- Front face of a vacuum oven's cabinet, 595 x 440 mm. It locates the door's hinges and latch keeper, the control panel and the chamber's mouth.
- Datum: middle of this face (x, z).
- Chamber, centred at x = 63.5: its rim, 320 x 295 mm with 35 mm corners, passes through from behind and ends up in front. The wall that then stands in the opening is 305 x 280 mm and up to 250 °C. A gasket skirt, 325 x 300 mm outside, covers the gap.
- Control panel, 118 x 411 mm, set in at x = -226.
- Hinges: M5 screws at x = 255 and 273, z = ±186, into an 8 mm bar behind.
- Keeper: M8 at x = -132.3, z = -8.5, into another bar. The door's springs pull it forward with 177 x 212 / 407 = 92 N.
- A partition's edge meets the back at x = -156.
- The hinges carry the door's weight, about 100 N, 212 mm out from their pins. Vacuum does not load them.
- 1,000 needed a year.

Everything the door depends on is placed by this face, so I cut it as one flat plate: hinge holes, keeper hole and both openings come from the same laser set-up. It is 2 mm DC01 steel, powder coated with the welded cabinet.

The chamber's opening is 323 x 298 mm with 36.5 mm corners. That gives the rim 1.5 mm all round on its way through, and the gasket's skirt still covers the edge. The hot wall then stands 9 mm from the plate.

The panel's opening is 120 x 413 mm, for an even 1 mm seam.

The threads are in the bars behind, so the plate needs only clearance holes: four of 5.5 mm for the hinges and one of 9 mm for the keeper. The keeper's 92 N acts about 23 mm from the partition. Welded to the plate there, the partition takes the pull, and the plate bends over a short lever only.

The model, in CadQuery:

```python
"""Front frame, drawn lying on its back: y here is the brief's z, and the front face is on z = 2.

MID_Z and LATCH_Z are heights above the bench; MID_Z is the middle of the face.
"""

import math
import cadquery as cq

CAB_W, CAB_H = 595, 440
FOOT_H = 20
SHELL_T = 1
FRAME_T = 2
MID_Z = FOOT_H + CAB_H / 2
CLEAR = {3.5: 4, 4: 4.5, 5: 5.5, 6: 6.6, 8: 9, 10: 10.5}
CX = 63.5  # middle of chamber, door and window
ROOM_W = 300
ROOM_H = 275
ROOM_R = 25
RIM_W = 10
PIVOT_X = 275
HINGE_SCREW_X = (-20, -2)
HINGE_SCREW_Z = 186
LATCH_X = -145
LATCH_Z = 263
KEEPER_R = 34
KEEPER_ANGLE = -68
KEEPER_X = LATCH_X + KEEPER_R * math.cos(math.radians(KEEPER_ANGLE))
KEEPER_Z = LATCH_Z + KEEPER_R * math.sin(math.radians(KEEPER_ANGLE))
PANEL_X, PANEL_W, PANEL_H, PANEL_SEAM = -226, 118, 411, 1
HINGE_SCREWS = [(PIVOT_X + x, MID_Z + v * HINGE_SCREW_Z) for v in (1, -1) for x in HINGE_SCREW_X]


def round_room(by):
    """Width, height and corner radius of an outline that stands off the chamber's inside."""
    return ROOM_W + 2 * by, ROOM_H + 2 * by, ROOM_R + by


def rounded_plate(x, width, height, radius):
    """Plate of the frame's thickness with rounded corners, centred at x."""
    return (
        cq.Workplane("XY")
        .center(x, 0)
        .rect(width, height)
        .extrude(FRAME_T)
        .edges("|Z")
        .fillet(radius)
    )


frame = (
    rounded_plate(0, CAB_W, CAB_H, 2 * SHELL_T)
    .cut(rounded_plate(PANEL_X, PANEL_W + 2 * PANEL_SEAM, PANEL_H + 2 * PANEL_SEAM, 1))
    .cut(rounded_plate(CX, *round_room(RIM_W + 1.5)))  # the chamber's rim comes through; the gasket covers the gap
    .faces(">Z")
    .workplane(origin=(0, 0, 0))
    .pushPoints([(x, z - MID_Z) for x, z in HINGE_SCREWS])
    .hole(CLEAR[5])
    .faces(">Z")
    .workplane(origin=(0, 0, 0))
    .pushPoints([(KEEPER_X, KEEPER_Z - MID_Z)])
    .hole(CLEAR[8])
)

result = frame
```
